The wrist hangs on the forearm and carries the gripper's drive. Origin: the upright tool axis at pivot height; x forward, y left, z up.

- Pivot at x = −180, along y. The forearm's nose, 108 wide and 56 in radius, swings inside. The shaft is 40 mm; its 61 mm flange seats at y = 87 with six M5 on 51. Covers of 90 mm, each with six M5 on 76, close both ends at y = ±100.
- Reducer below, face at z = −81: spigot 113, sixteen M5 on 123.
- Motor plate above, at z = 24: pilot 60, four M6 on 100.
- Levelling lug at y = 103: M10 at x = −110, −72 and −34; 8 mm dowel at x = −91 and 8 mm diamond pin, with an 11 mm collar, at x = −53; 3 kN.
- Hose brackets, M6 at (x, z): (−39, 6) and (−72, −3) on y = −92.5; (56, 15) and (56, −1) on y = −78.
- Gauge that zeroes the tool axis: 8 mm pin at x = 0, z = −26, from the left.

Gripper and load weigh 40 kg. Grease fills the space between reducer and motor. Two cables, 8 and 6 mm, run from nose to motor. 150 a year.

One body has to hold a fork, a grease room and five mounting faces true to each other. I cast it in grey iron, parted on the pivot axis, and mill it from four sides with the fork bored in line. Iron is heavy at the end of an arm; that is the price of this choice.

Cores form the fork, the grease room and two pockets that thin the heavy shoulders. The fork's ears stand 115 mm apart, and its floor at x = −120 clears the swinging nose by about 3.5 mm. The neck is 133 mm outside and 113 mm inside at the reducer's seat, and that 10 mm wall takes the sixteen M5 threads.

The cables pass through a notch in the fork's floor into a short tunnel. They rise in a small tower on top, where a 26 mm seat takes their clamp, so nothing moves beyond it. Two M8 × 1 plugs, low on one side and high on the other, let grease in and air out.

The part in FreeCAD (millimetres):

```python
"""Wrist housing."""

import math

import FreeCAD as App
import Part
from FreeCAD import Vector

UP, DOWN, FAR, NEAR = Vector(0, 0, 1), Vector(0, 0, -1), Vector(0, 1, 0), Vector(0, -1, 0)


class Holes:
    """Like holes that start at spots on a face that looks along out. A tapped hole's depth is its thread's."""

    # kind: drill, tap, ream, sink, spot (flat floor), mill, seat (milled to fit), bore (boring head), line (bored through with its twin)
    def __init__(self, name, kind, spots, out, d, depth, lead=0, pitch=0):
        self.name, self.kind, self.spots, self.out = name, kind, spots, out
        self.d, self.depth, self.lead, self.pitch = d, depth, lead, pitch


class Pivot:
    """Catalogue sizes of a pivot's bearings and seals, and the diameter of its cover."""

    def __init__(self, land, recess, cover):
        self.land = land
        self.recess = recess  # in the fork's ears; also the outer seal's diameter
        self.cover = cover


def polar(r, angle):
    return r * math.cos(math.radians(angle)), r * math.sin(math.radians(angle))


def ring_z(circle, count, z, first=0.0, x=0.0, y=0.0):
    """Spots on a pitch circle about an upright axis."""
    return [(x + u, y + v, z) for u, v in (polar(circle / 2, first + 360 * k / count) for k in range(count))]


def ring_y(circle, count, y, first=0.0, x=0.0, z=0.0):
    """Spots on a pitch circle about an axis along y."""
    return [(x + u, y, z + v) for u, v, _ in ring_z(circle, count, 0, first)]


COARSE = {3: 0.5, 4: 0.7, 5: 0.8, 6: 1, 8: 1.25, 10: 1.5, 12: 1.75, 16: 2}
DRAFT = 1.2
STOCK = 2.5
GLAND = {2: (1.5, 2.7), 3: (2.4, 4)}  # O-ring cord: depth and width of its groove
WRIST_OFFSET = 180
WRIST_PIVOT = Pivot(40, 62, 90)  # 32006 X, KM6
EAR_INSIDE = 57.5
EAR_OUTSIDE = 100
EAR_R = 45
EAR_FLOOR, EAR_FIT = 87, 72  # floor of an ear's recess, and the end of its fitted bore
WINDOW_HALF = 18
NECK = 133
NECK_SPIGOT = 113
NECK_CIRCLE = 123
ZERO_PIN = 8
UPPER_SEAT = 123
WRIST_CLAMP = (26, 16)


def rebate(spot, pilot):
    """Room for an O-ring round the mouth of a pilot bore."""
    return Holes("seal rebate", "mill", [spot], UP, pilot + 2 * GLAND[2][1], GLAND[2][0])


def fork_holes(x, p, outside, floor, fit, inside):
    """A fork's two ears: recesses, shaft bore, and the threads for the shaft's flange."""
    holes = []
    for side, out in ((1, FAR), (-1, NEAR)):
        holes.append(Holes("ear recess", "seat", [(x, side * outside, 0)], out, p.recess, outside - floor, 0.5))
        if fit < floor:
            holes.append(Holes("relief", "mill", [(x, side * floor, 0)], out, p.land + 1.5 if side > 0 else p.recess - 4, floor - fit))
        holes.append(Holes("shaft bore", "line", [(x, side * fit, 0)], out, p.land, fit - inside + 2.5, 0.5))
    return holes + [Holes("shaft screws", "tap", ring_y((p.land + p.recess) / 2, 6, floor, 0, x), FAR, 5, 12)]


def ear_holes(x, p, *covered):
    covers = [Holes("cover screws", "tap", ring_y((p.recess + p.cover) / 2, 6, out.y * EAR_OUTSIDE, 30, x), out, 5, 11) for out in covered]
    return fork_holes(x, p, EAR_OUTSIDE, EAR_FLOOR, EAR_FIT, EAR_INSIDE) + covers


WRIST_R, WRIST_TOP, WRIST_UNDER, WRIST_EDGE, NECK_Z, POCKET_X = 91, 22, 44.5, 12, -81, -120
MOTOR_PAD = 24
MOTOR_PLATE_CIRCLE = 100
MOTOR_PLATE_PILOT = 60
SIDE_PAD, FRONT_PAD = -92.5, -78
VENT_PLUG = (0, 87, -8)
LUG, LUG_SCREWS, LUG_DOWELS = 20, (-110, -72, -34), (-91, -53)
COLLAR_SEAT = (12, 2)
LUG_PAD = UPPER_SEAT - LUG
SIDE_SCREWS, FRONT_SCREWS, OIL_PLUG = [(-39, 6), (-72, -3)], [(56, 15), (56, -1)], (-3, -65, -60)
TOWER, TOWER_HALF, TUNNEL = (-87, 0, 50), 22, (34, 5)  # the motor's cables pass through a notch in the fork's floor into a tunnel (roof, floor), and are clamped in a tower on it
PLUG_RELIEF = [(OIL_PLUG[0], OIL_PLUG[2], 7.5), (OIL_PLUG[0], OIL_PLUG[2] + 8, 3)]  # the drop-shaped seat of the neck's plug: x, z and radius of its two ends
WRIST_HOLES = [
    Holes("reducer seat", "seat", [(0, 0, NECK_Z)], DOWN, NECK_SPIGOT, 13, 0.5),
    Holes("reducer screws", "tap", ring_z(NECK_CIRCLE, 16, NECK_Z, 11.25), DOWN, 5, 11.5),
    rebate((0, 0, MOTOR_PAD), MOTOR_PLATE_PILOT),
    Holes("motor plate pilot", "seat", [(0, 0, MOTOR_PAD - GLAND[2][0])], UP, MOTOR_PLATE_PILOT, 18.5, 0.3),
    Holes("motor plate screws", "tap", ring_z(MOTOR_PLATE_CIRCLE, 4, MOTOR_PAD), UP, 6, 11),
    *ear_holes(-WRIST_OFFSET, WRIST_PIVOT, FAR, NEAR),
    Holes("cable clamp seat", "seat", [TOWER], UP, WRIST_CLAMP[0], WRIST_CLAMP[1] + 4, 0.5),
    Holes("zero of axis 4", "ream", [(0, WRIST_R, -26)], FAR, ZERO_PIN, 12),
    Holes("lug screws", "tap", [(x, LUG_PAD, 0) for x in LUG_SCREWS], FAR, 10, 18),
    Holes("lug dowels", "ream", [(x, LUG_PAD, 0) for x in LUG_DOWELS], FAR, 8, 12),
    Holes("collar seat", "spot", [(LUG_DOWELS[1], LUG_PAD, 0)], FAR, *COLLAR_SEAT),
    Holes("side bracket screws", "tap", [(x, SIDE_PAD, z) for x, z in SIDE_SCREWS], NEAR, 6, 11.5),
    Holes("front bracket screws", "tap", [(x, FRONT_PAD, z) for x, z in FRONT_SCREWS], NEAR, 6, 11.5),
    Holes("plug seat", "spot", [(OIL_PLUG[0], OIL_PLUG[1] - 12, OIL_PLUG[2])], NEAR, 2 * PLUG_RELIEF[0][2], 12),
    Holes("plug thread", "tap", [OIL_PLUG], NEAR, 8, 14, pitch=1),
    Holes("plug seat", "spot", [(VENT_PLUG[0], WRIST_R, VENT_PLUG[2])], FAR, 13, WRIST_R - VENT_PLUG[1]),
    Holes("plug thread", "tap", [VENT_PLUG], FAR, 8, 10, pitch=1),
    Holes("vent", "drill", [VENT_PLUG], FAR, 6, 36),
]
WRIST_TOOLING = [Holes("tooling holes", "tap", ring_z(84, 4, MOTOR_PAD + STOCK, 45), UP, 8, 23, pitch=1)]  # plugged after milling


def corners(section):
    """A half section as points in the XZ plane, with its chamfers drawn out."""
    points, out = [Vector(p[0] / 2, 0, p[1]) for p in section], []
    for k, (here, row) in enumerate(zip(points, section)):
        beside = (points[k - 1], points[(k + 1) % len(points)])
        out += [here + (other - here).normalize() * row[2] for other in beside] if len(row) > 2 else [here]
    return out


def turned(section):
    points = corners(section)
    return Part.Face(Part.makePolygon([*points, points[0]])).revolve(Vector(0, 0, 0), UP, 360)


def facing(spot, out):
    """The place at spot whose z looks along out."""
    return App.Placement(Vector(*spot), App.Rotation(UP, out))


def tap_drill(holes):
    """Pitch, core diameter and drilled depth of tapped holes."""
    pitch = holes.pitch or COARSE[holes.d]
    return pitch, round(holes.d - pitch + 0.001, 1), holes.depth + 2 * pitch


def cut_holes(part, table):
    """Cuts a table of holes into a piece."""
    for holes in table:
        d, deep = holes.d, holes.depth
        section = [(0, 0), (d + 2 * holes.lead, 0), *([(d, -holes.lead)] if holes.lead else []), (d, -deep)]
        if holes.kind in ("tap", "ream"):
            d, deep = tap_drill(holes)[1:] if holes.kind == "tap" else (d - 0.2, deep + 1)
            section += [(d, -holes.depth), (d, -deep)]
        point = d / 2 * math.tan(math.radians(20)) if holes.kind in ("drill", "tap", "ream") else 0
        cutter = turned([(0, 0), (d, 0), (0, -d / 2)] if holes.kind == "sink" else [*section, (0, -deep - point)])
        part = part.cut([cutter.transformed(facing(spot, holes.out).toMatrix()) for spot in holes.spots])
    return part


def belt(circles, inset=0.0, z=0.0):
    """A taut belt round circles (x, y, radius), given anticlockwise; inset shrinks it."""
    circles = [(x, y, r - inset) for x, y, r in circles]
    if len(circles) == 1:
        x, y, r = circles[0]
        return Part.Wire(Part.makeCircle(r, Vector(x, y, z)))
    ways = [math.degrees(math.atan2(b[1] - a[1], b[0] - a[0]) - math.acos((a[2] - b[2]) / math.dist(a[:2], b[:2])))
            for a, b in zip(circles, (*circles[1:], circles[0]))]

    def rim(circle, way):
        u, v = polar(circle[2], way)
        return Vector(circle[0] + u, circle[1] + v, z)

    edges = []
    for k, (circle, way) in enumerate(zip(circles, ways)):
        middle = ways[k - 1] + (way - ways[k - 1]) % 360 / 2
        edges += [Part.Arc(rim(circle, ways[k - 1]), rim(circle, middle), rim(circle, way)).toShape(),
                  Part.makeLine(rim(circle, way), rim(circles[(k + 1) % len(circles)], way))]
    return Part.Wire(edges)


def oblong(x0, x1, y0, y1, r=4):
    return [(x0 + r, y0 + r, r), (x1 - r, y0 + r, r), (x1 - r, y1 - r, r), (x0 + r, y1 - r, r)]


def disc(x, y, r):
    return [(x, y, r)]


def drafted(outline, up, down=0.0, edge=0.0, draft=DRAFT):
    """A body that draws from the sand both ways from an outline on the parting plane; edge rounds its far rims."""
    halves = []
    for height, below in ((up, False), (down, True)):
        if height:
            inset = height * math.tan(math.radians(draft))
            half = Part.makeLoft([belt(outline), belt(outline, inset, height)], True, True)
            if edge:
                half = half.makeFillet(edge, [e for e in half.Edges if e.BoundBox.ZMin > height - 0.1])
            halves.append(half.mirror(Vector(0, 0, 0), UP) if below else half)
    return halves[0].fuse(halves[1]).removeSplitter() if len(halves) > 1 else halves[0]


def sideways(outline, y):
    """The face of an outline in (x, z), at y."""
    return Part.Face(belt(outline)).rotated(Vector(0, 0, 0), Vector(1, 0, 0), 90).translated(Vector(0, y, 0))


def face_off(part, pads):
    """Mills the stock off pads: (outline on the plane across out, level of the finished face, out)."""
    for outline, level, out in pads:
        face = sideways(outline, level) if out.y else Part.Face(belt(outline, z=level))
        part = part.cut(face.extrude(out * 12))
    return part


WRIST_PADS = [(disc(0, 0, NECK / 2 + 2), NECK_Z, DOWN), (disc(0, 0, 60), MOTOR_PAD, UP), (disc(*TOWER[:2], 30), TOWER[2], UP),
              (disc(-WRIST_OFFSET, 0, EAR_R + 2), EAR_OUTSIDE, FAR), (disc(-WRIST_OFFSET, 0, EAR_R + 2), -EAR_OUTSIDE, NEAR),
              (oblong(-126, -18, -19, 19, 10), LUG_PAD, FAR), (oblong(-86, -28, -14, 17, 10), SIDE_PAD, NEAR), (oblong(41, 70, -13, 27, 10), FRONT_PAD, NEAR)]


def wrist_sky():
    """The room above the housing: the top falls from the ears to the motor deck."""
    pivot, r = -WRIST_OFFSET, 40
    high, low = Vector(pivot + 14, -100, 42), Vector(-112, -100, WRIST_TOP)
    fall = math.atan2(high.z - low.z, low.x - high.x)
    level = Vector(1, 0, 0) * (r * math.tan(fall / 2))
    slope = Vector(math.cos(fall), 0, -math.sin(fall)) * (r * math.tan(fall / 2))
    sag = Vector(math.sin(fall / 2), 0, math.cos(fall / 2)) * (r / math.cos(fall / 2) - r)
    rest = Part.makePolygon([low + level, Vector(100, -100, WRIST_TOP), Vector(100, -100, 60),
                             Vector(pivot - 60, -100, 60), Vector(pivot - 60, -100, 42), high - level])
    wire = Part.Wire([*rest.Edges,
                      Part.Arc(high - level, high - sag, high + slope).toShape(),
                      Part.makeLine(high + slope, low - slope),
                      Part.Arc(low - slope, low + sag, low + level).toShape()])
    return Part.Face(wire).extrude(Vector(0, 200, 0))


def wrist_neck():
    start, end = Vector(NECK / 2 + 0.3, 0, -69), Vector(WRIST_R - WRIST_EDGE - 1.2, 0, 0.3 - WRIST_UNDER)
    third = (end - start).Length / 3
    rise, run = Vector(0.03, 0, 1).normalize(), Vector(1, 0, 0.3).normalize()
    flank = Part.BezierCurve()
    flank.setPoles([start, start + rise * (1.5 * third), end - run * (0.6 * third), end])
    rest = Part.makePolygon([end, Vector(0, 0, 0.3 - WRIST_UNDER), Vector(0, 0, NECK_Z - STOCK), Vector(NECK / 2, 0, NECK_Z - STOCK), start])
    return Part.Face(Part.Wire([flank.toShape(), *rest.Edges])).revolve(Vector(0, 0, 0), UP, 360)


def wrist_outside():
    pivot = -WRIST_OFFSET
    part = drafted([(0, 0, WRIST_R), (pivot - 20, WRIST_R - 20, 20), (pivot - 20, 20 - WRIST_R, 20)], 46, WRIST_UNDER)
    part = part.makeFillet(WRIST_EDGE, [e for e in part.Edges if e.BoundBox.ZMax < 0.1 - WRIST_UNDER])
    part = part.cut(wrist_sky()).removeSplitter()
    rim = [e for e in part.Edges if min(v.Z for v in e.Vertexes) > WRIST_TOP - 0.1
           and (e.BoundBox.XLength > 1 or e.CenterOfMass.x < pivot)]
    part = part.makeFillet(4, rim)
    part = part.cut(Part.makeBox(100, 300, 200, Vector(pivot - 100, -150, -100)))
    ear = EAR_OUTSIDE + STOCK
    bodies = [Part.makeCylinder(EAR_R, 2 * ear, Vector(pivot, -ear, 0), FAR)]
    for side in (1, -1):  # each ear's boss flows into the side
        flare = [(99.5, 0), (96, 1.5), (93, 4.5), (90.5, 10), (88, 17)]
        rings = []
        for y, run in flare:
            ring = Part.Wire(Part.makeCircle(EAR_R - 0.8 - 0.42 * run))
            ring.Placement = App.Placement(Vector(pivot + 1.42 * run, side * y, 0), App.Rotation(Vector(0, 1, 1), 180))
            rings.append(ring)
        bodies.append(Part.makeLoft(rings, True, False, False, 8))
    bodies += [
        wrist_neck(),
        drafted(disc(0, 0, 58), MOTOR_PAD + STOCK),
        drafted(oblong(TOWER[0] - TOWER_HALF, TOWER[0] + TOWER_HALF, -26, 26, 8), TOWER[2] + STOCK),
        drafted(oblong(-122, -22, 70, LUG_PAD + STOCK), 15, 15),
        drafted(oblong(-82, -32, SIDE_PAD - STOCK, -70, 2), 13, 10),
        drafted(oblong(45, 65, FRONT_PAD - STOCK, -50, 2), WRIST_TOP - 0.5, 9),
    ]
    for body in bodies:
        part = part.fuse(body).removeSplitter()
    return part


def wrist_cores():
    gear_room = turned([(0, -112), (104, -112), (107, NECK_Z - STOCK), (107, 6, 5), (54, 6), (54, MOTOR_PAD + STOCK), (52, 50), (0, 50)])
    pockets = [drafted(oblong(-108, -74, y - 20, y + 20, 14), 30, 52, 6, 3).translated(Vector(0, 0, WRIST_TOP - 1)) for y in (-52, 52)]
    fork = drafted(oblong(-WRIST_OFFSET - 85, POCKET_X, -EAR_INSIDE, EAR_INSIDE), 65, 65)
    for body in (
        drafted(oblong(POCKET_X - 20, TOWER[0] + 15, -WINDOW_HALF, WINDOW_HALF, 8), *TUNNEL, edge=4),
        sideways([(POCKET_X - 8, -6, 5), (POCKET_X + 10, 4, 5)], 14).extrude(NEAR * 28),  # takes the edge off the tunnel's sill
        drafted(oblong(POCKET_X - 20, TOWER[0] - TOWER_HALF + 2, 1 - WINDOW_HALF, WINDOW_HALF - 1), 65),
    ):
        fork = fork.fuse(body).removeSplitter()
    return [fork, gear_room, *pockets]


part = wrist_outside()
for core in wrist_cores():
    part = part.cut(core)
part = face_off(part, [*WRIST_PADS, (PLUG_RELIEF, OIL_PLUG[1], NEAR)])
part = cut_holes(part.removeSplitter(), WRIST_TOOLING + WRIST_HOLES)

result = part.removeSplitter()
Part.show(result)
```
